A cleaning robot feels furniture with a sliding front shell. This piece hangs under the shell, guides it and signals hits. 100,000 a year. Origin on the floor under the robot's centre, nose toward −x, mm; features are paired at ±y.
- Shell: half ring, radii 143 to 145, lower edge z 30, ends at x −2; joined permanently.
- Travel: 4 toward +x. Floor edges of 17 pass below.
- Posts: 5.6 diameter, x −110.5, y 52, free between z 17.8 and 20.3; they stop the forward travel.
- Springs: along x, y 21, z 26, bore 4.4, front end x −131, 0.6 N each.
- Nose sill: z 21, at y 29, x −128 to −125; open above.
- Side walls: top z 31, at x −20, y 127 to 129.5, under notches up to z 37.3.
- Light barriers: beam x −114.5, y 34; slot 3 wide, z 48.6 to 52.4; cut after 1.2 travel.

One ABS moulding does all these jobs if every feature parts along z, so that the tool needs no slides.

The wall runs from z 18 to 30, slanting inward below. A 3 mm lip centres it inside the shell for ultrasonic welding. The shell's lower edge is flat, and against a flat shoulder the weld would be weak and uneven. So the shoulder at z 30 has an energy director, a pointed ridge 0.4 mm high and 0.8 mm wide, all along radius 143.9; it parts along z as well. Its section of 0.16 mm² melts into a film of about 0.09 mm over the joint's width of 1.8 mm. Two tongues, 2 mm thick, have slots 6 mm wide for the posts. At rest the slots' rear ends touch the posts; after 4 mm of travel 0.2 mm is still free in front.

The spring pegs are flat ribs whose corners measure 4.44 mm across, so they grip the 4.4 mm bore and hold the springs during assembly.

Two bearer ribs ride 0.15 mm above the nose sill. The tongues have 0.2 mm below them, so a hand on the nose loads the sill first. Blades at x −20 carry the ends on the side walls in the same way.

The vanes' tips stand 1.2 mm ahead of the beams. Draft thins them to about 1.6 mm there, well inside the 3 mm slots.

CAD program (build123d, mm):

```python
"""Bumper skirt."""

import math
from build123d import *

SIDES = (-1, 1)
CUT = Mode.SUBTRACT
DRAFT = 0.6
SEAM = 31
SKIRT_CORNER = 4
BUMPER_END, BUMPER_FOOT, SKIRT_R, SKIRT_FOOT, BUMPER_TRAVEL = -2, 30, 144.8, 18, 4
WELD_R, WELD_RIDGE = 143.9, 0.4  # pointed ridge that melts in the weld to the shell: its radius; its height and half width
TONGUE_Y = 52
TONGUE_W = 15
SLEEVE_X = -110.5
PUSH_Y = 21
PUSH_Z = 26
PUSH_X = -131
PUSH_D = 5
PUSH_WIRE = 0.3
PEG_D = PUSH_D - 2 * PUSH_WIRE + 0.04  # the end coil grips its peg
VANE_Y, FORK_X, VANE_GAP = 34, -114.5, 1.2  # vanes, their light barriers, and the travel that breaks a beam
NOSE_SILL, BEARER_Y, BEARER_TOE = 21, 29, -125  # ribs that pass a load on the nose to the chassis' sill
RIB = 2.3  # the skirt's ribs at their foot
GUIDE_X = -20
GUIDE_Y = 124
GUIDE_H = 6
MAIN_Z = 46
PCB = 1.6


def plan(points, radius=0):
    with BuildSketch() as outline:
        turn = sum(a[0] * b[1] - a[1] * b[0] for a, b in zip(points, [*points[1:], points[0]]))
        Polygon(*(points if turn > 0 else points[::-1]), align=None)
        if radius:
            fillet(outline.vertices(), radius)
    return outline.sketch


def oblong(x0, x1, y0, y1, radius=0):
    return plan([(x0, y0), (x1, y0), (x1, y1), (x0, y1)], radius)


def pad(x, y, length, width, radius=0):
    return oblong(x - length / 2, x + length / 2, y - width / 2, y + width / 2, radius)


def stadium(a, b, radius):
    with BuildSketch() as outline:
        with Locations(((a[0] + b[0]) / 2, (a[1] + b[1]) / 2)):
            SlotCenterToCenter(math.dist(a, b), 2 * radius, rotation=math.degrees(math.atan2(b[1] - a[1], b[0] - a[0])))
    return outline.sketch


def mirrored(half):
    """A closed run of points from its right half."""
    return [*half, *[(x, -y) for x, y in reversed(half) if y]]


def drafted(outline, z0, z1, draft=DRAFT):
    """The outline has its size at z0 and narrows by the draft toward z1."""
    solids = []
    for face in outline.faces():
        solid = Solid.extrude(Pos(0, 0, z0) * face, (0, 0, z1 - z0))
        if draft and abs(z1 - z0) > 3:
            walls = [f for f in solid.faces() if abs(f.normal_at().Z) < 0.5]
            solid = solid.draft(walls, Plane((0, 0, z0), z_dir=(0, 0, z1 - z0)), draft)
        solids.append(solid)
    return Part() + solids


def spun(profile, x=0, y=0):
    """A profile of (radius, z) turned about an upright axis."""
    return Pos(x, y) * Solid.revolve((Plane.XZ * plan(profile)).face(), 360, Axis.Z)


def across(outline, y0, y1):
    """An outline in (x, z), drawn out from y0 to y1."""
    return Part() + [Solid.extrude(Pos(0, y0, 0) * (Plane.XZ * face), (0, y1 - y0, 0)) for face in outline.faces()]


def along(outline, x0, x1):
    """An outline in (y, z), drawn out from x0 to x1."""
    return Part() + [Solid.extrude(Pos(x0, 0, 0) * (Plane.YZ * face), (x1 - x0, 0, 0)) for face in outline.faces()]


def sink(outline, z0, z1, draft=DRAFT):
    add(drafted(outline, z0, z1, draft), mode=CUT)


inside = spun([(0, SKIRT_FOOT), (139.5, SKIRT_FOOT), (142.5, 28), (142.3, 60), (0, 60)])
rib = lambda section, y: across(plan(section), y - 2, y + 2) & drafted(pad(-130, y, 40, RIB), SKIRT_FOOT, 60) & inside
grip = math.sqrt(PEG_D**2 - (RIB - 2 * (PUSH_Z - SKIRT_FOOT) * math.tan(math.radians(DRAFT))) ** 2) / 2
with BuildPart() as skirt:
    add(spun([(138.3, SKIRT_FOOT), (140.5, SKIRT_FOOT), (SKIRT_R, BUMPER_FOOT), (WELD_R + WELD_RIDGE, BUMPER_FOOT), (WELD_R, BUMPER_FOOT + WELD_RIDGE), (WELD_R - WELD_RIDGE, BUMPER_FOOT), (142.95, BUMPER_FOOT), (142.85, BUMPER_FOOT + 3), (141.5, BUMPER_FOOT + 3), (141.4, 28), (138.4, SKIRT_FOOT + 2)]))
    add(across(plan([(BUMPER_END - 4, SKIRT_FOOT - 1), (BUMPER_END - 0.5, BUMPER_FOOT), (BUMPER_END - 1, 40), (160, 40), (160, SKIRT_FOOT - 1)]), -150, 150), mode=CUT)
    fillet(skirt.edges().group_by(Axis.Z)[0].sort_by(Axis.X)[-2:], SKIRT_CORNER)
    for side in SIDES:
        y = side * TONGUE_Y
        add(drafted(oblong(-146, SLEEVE_X + 6, y - TONGUE_W / 2, y + TONGUE_W / 2, 4), SKIRT_FOOT, SKIRT_FOOT + 2) & inside)
        sink(stadium((SLEEVE_X - BUMPER_TRAVEL, y), (SLEEVE_X - 0.2, y), 3), SKIRT_FOOT, SKIRT_FOOT + 2)
        # seat and peg of a return spring
        peg = [(PUSH_X + x, PUSH_Z + z) for x, z in mirrored([(0, -grip), (2.5, -grip), (6.5, -1.3)])]
        add(rib([(-145, SKIRT_FOOT), (-136.2, SKIRT_FOOT), (-135.5, 22), (PUSH_X, 22), *peg, (PUSH_X, PUSH_Z + 4), (-145, PUSH_Z + 4)], side * PUSH_Y))
        # bearer that slides on the chassis' sill
        sole = NOSE_SILL + 0.15
        add(rib([(-145, SKIRT_FOOT), (-134.2, SKIRT_FOOT), (-134, sole), (BEARER_TOE - 1, sole), (BEARER_TOE, sole + 1), (BEARER_TOE - 0.2, sole + 4), (-134, BUMPER_FOOT), (-145, BUMPER_FOOT)], side * BEARER_Y))
        # blade that slides on the chassis' wall
        blade = [(146, SKIRT_FOOT), (135.6, SKIRT_FOOT), (135.4, SEAM + 0.15), (GUIDE_Y, SEAM + 0.15), (GUIDE_Y + 0.2, SEAM + GUIDE_H), (146, SEAM + GUIDE_H)]
        add(along(plan([(side * u, z) for u, z in blade]), GUIDE_X - 2, GUIDE_X + 2) & drafted(pad(GUIDE_X, 0, 2.3, 300), SKIRT_FOOT, 40) & inside)
        # vane that breaks the beam of a bump sensor
        low = MAIN_Z + PCB + 1.5
        add(rib([(-145, SKIRT_FOOT), (-133.5, SKIRT_FOOT), (-133, low), (FORK_X - VANE_GAP, low), (FORK_X - VANE_GAP, low + 3), (-137, low + 5), (-145, low + 5)], side * VANE_Y))

result = skirt.part
```
